A load tray slides 250 mm on rails, pulled by one run of a 6 mm wide toothed belt of 3 mm pitch. Design the clamp that joins the tray to the belt and also meets the end stops. 80 a year.

Datum: the tray's underside, z = 0, on the tray's centre line, x = 0, and at the middle of the clamp's length, y = 0; y is the direction of travel.
- The belt's pitch line is at x = 9.55, its teeth face x = 0, and it fills z = -3.5 to -9.5. One tooth gap is at y = 1, the others every 3 mm.
- The fixed fork's surface is at z = -12.
- Stop pins at x = 20 present their faces at y = 7 at home and y = -7 at full reach.
- Pulley flanges of 11.4 mm radius are centred on x = 0, at y = 19 at home and y = -17.5 at full reach.
- M3 screws come down through the tray at x = 15.5 and 23.
- A rail carriage under the tray runs along beside the clamp, with its near side at x = 28.5.
- Belt pull is 60 N normally, 300 N at the drive's peak.

The tray must come down onto a belt already in place.

The clamp is a small block with a fine toothed slot, open below so that it can be pushed down over the belt. Sintered PA12 forms the teeth directly.

The stops fix its length at 14 mm, which has room for four whole teeth. Each is 0.96 mm thick and 7.5 mm high, so 300 N shears them with 300 / 29 = 10 N/mm². The slot's roof is at z = -3, half a millimetre above the belt, and the block ends 1.5 mm over the fork.

The pulley flanges come close at both ends of travel. The jaw inside the belt is therefore only 3 mm thick, and on the full-reach side it ends at its last tooth. That leaves 1.6 mm to the flanges at either end.

Two 4 mm holes, 8 mm deep, take heat-set M3 inserts, since threads cut in nylon would wear.

CAD program (build123d, mm):

```python
"""Belt clamp. Hangs under the tray; the belt is pushed into its toothed slot."""

from math import asin, cos, pi
from typing import NamedTuple
from build123d import *

class Belt(NamedTuple):
    """A round-tooth timing belt on two pulleys."""

    pitch: float
    width: float
    teeth: int
    first: int
    second: int
    flange: float

    def radii(self):
        return [n * self.pitch / (2 * pi) for n in (self.first, self.second)]

    def centres(self):
        r1, r2 = self.radii()
        c = self.teeth * self.pitch / 2
        for _ in range(8):
            a = asin((r1 - r2) / c)
            c = (self.teeth * self.pitch - r1 * (pi + 2 * a) - r2 * (pi - 2 * a)) / (2 * cos(a))
        return c


REACH_BELT = Belt(3, 6, 211, 20, 20, 1)
CHEEK_Z = 428
FORK_T = 12
RAIL_SEAT = 1
CARRIAGE_H = 13
FORK_TOP = CHEEK_Z + FORK_T
RAIL_Z = FORK_TOP - RAIL_SEAT
BLADE_Z = RAIL_Z + CARRIAGE_H
REACH_MOTOR_Y = -132
REACH_PULLEY_Z = FORK_TOP + 1
CLAMP_Y = -151
CLAMP_L = 14
CLAMP_SCREWS = (15.5, 23)


def patch(x0, x1, y0, y1, r=0, mode=Mode.ADD):
    """A rectangle by its edges, in the sketch being built."""
    with Locations(((x0 + x1) / 2, (y0 + y1) / 2)):
        if r:
            RectangleRounded(abs(x1 - x0), abs(y1 - y0), r, mode=mode)
        else:
            Rectangle(abs(x1 - x0), abs(y1 - y0), mode=mode)


def block(x0, x1, y0, y1, z0, z1, mode=Mode.ADD):
    """A box by its faces, in the part being built."""
    with Locations(((x0 + x1) / 2, (y0 + y1) / 2, (z0 + z1) / 2)):
        Box(abs(x1 - x0), abs(y1 - y0), abs(z1 - z0), mode=mode)


def rod(d, z0, z1, x=0, y=0, mode=Mode.ADD):
    """An upright cylinder by its ends, in the part being built."""
    with Locations((x, y, (z0 + z1) / 2)):
        Cylinder(d / 2, abs(z1 - z0), mode=mode)


belt, r = REACH_BELT, REACH_BELT.radii()[0]
deep, high = BLADE_Z - REACH_PULLEY_Z - 0.5, REACH_PULLEY_Z + belt.flange + belt.width + 1 - BLADE_Z
half_tooth, spaces = 0.16 * belt.pitch, [REACH_MOTOR_Y - k * belt.pitch - CLAMP_Y for k in range(12)]
teeth = [y for y in spaces if abs(y) + half_tooth < CLAMP_L / 2]
with BuildPart() as clamp:
    block(r - 4.5, CLAMP_SCREWS[1] + 4.5, -CLAMP_L / 2, CLAMP_L / 2, -deep, 0)
    with BuildSketch(Plane.XY.offset(high)):
        patch(r - 0.52 * belt.pitch, r + 0.26 * belt.pitch, -CLAMP_L, CLAMP_L)
        for y in teeth:
            patch(0, r - 0.127 * belt.pitch, y - half_tooth, y + half_tooth, mode=Mode.SUBTRACT)
    extrude(amount=-deep, mode=Mode.SUBTRACT)
    block(0, r, -CLAMP_L, min(teeth) - half_tooth, -deep, 0, Mode.SUBTRACT)  # the inner jaw ends at its last tooth, clear of the idler's flanges
    for x in CLAMP_SCREWS:  # heat-set inserts
        rod(4, -8, 0, x, 0, Mode.SUBTRACT)

result = clamp.part
```
